In each deck of a stacked shaking incubator, the drive stands on a rigid plate that closes an opening in the chamber floor. We need the seal between plate and floor.

Datum is the middle of the opening, which is 390 mm wide and 205 mm deep. The plate's flat underside, 480 × 235 mm with 12 mm corner radii, lies centred over it. Screws pass 220 mm to each side and 102.5 mm in front and behind. Each runs through a spacer ring, 12 mm across, that holds the faces 1.5 mm apart.

The floor is 1 mm sheet on ribs and bearers, so keep the squeeze to about 2 kN. Spilled medium and 70% ethanol lie on the floor, and a belt runs below it. The chamber is at 4 to 65 °C day and night. The plate is lifted when a belt is changed. We build 1,200 decks a year, with one seal in each.

The seal has to fill a fixed 1.5 mm gap without bending a thin floor. I chose closed-cell silicone sponge, die-cut from 2 mm sheet, so the spacers stop the squeeze at 0.5 mm, a quarter of the thickness.

- **Sponge, not solid rubber.** The seal covers about 32,000 mm². A limit of 2 kN allows 2,000 / 32,000 = 0.06 MPa, which suits sponge; solid rubber squeezed by a quarter would need several times that.
- **Closed cells** don't soak up spills, and silicone stands the heat and the ethanol.
- **Outline.** It follows the plate outside and the opening inside. That leaves 15 mm of seal along the long sides and 45 mm at the ends, where the screws pass.
- **Holes of 13 mm** clear the spacers by 0.5 mm all round, so no sponge is trapped under them. At least 8.5 mm of sponge is left between hole and edge.

CAD program (build123d, mm):

```python
"""Plate gasket. Closed-cell silicone sponge: 2 kN squeeze it down to the shims.
The origin lies 12.5 mm in front of the opening's middle; the front is at -Y."""

from build123d import *

SIDES = (-1, 1)
DRIVE_BEARER_X = 220
PLATE_X = 240
PLATE_Y = (-105, 130)
PLATE_SCREWS = [(s * DRIVE_BEARER_X, y) for s in SIDES for y in (-90, 115)]
HATCH, HATCH_Y, GASKET_T = (390, 205), 12.5, 2
CUT = Mode.SUBTRACT

with BuildPart() as gasket:
    with BuildSketch():
        with Locations((0, HATCH_Y)):
            RectangleRounded(2 * PLATE_X, PLATE_Y[1] - PLATE_Y[0], 12)
            RectangleRounded(*HATCH, 3, mode=CUT)
        with Locations(*PLATE_SCREWS):
            Circle(6.5, mode=CUT)  # round the shims that set its squeeze
    extrude(amount=GASKET_T)

result = gasket.part
```
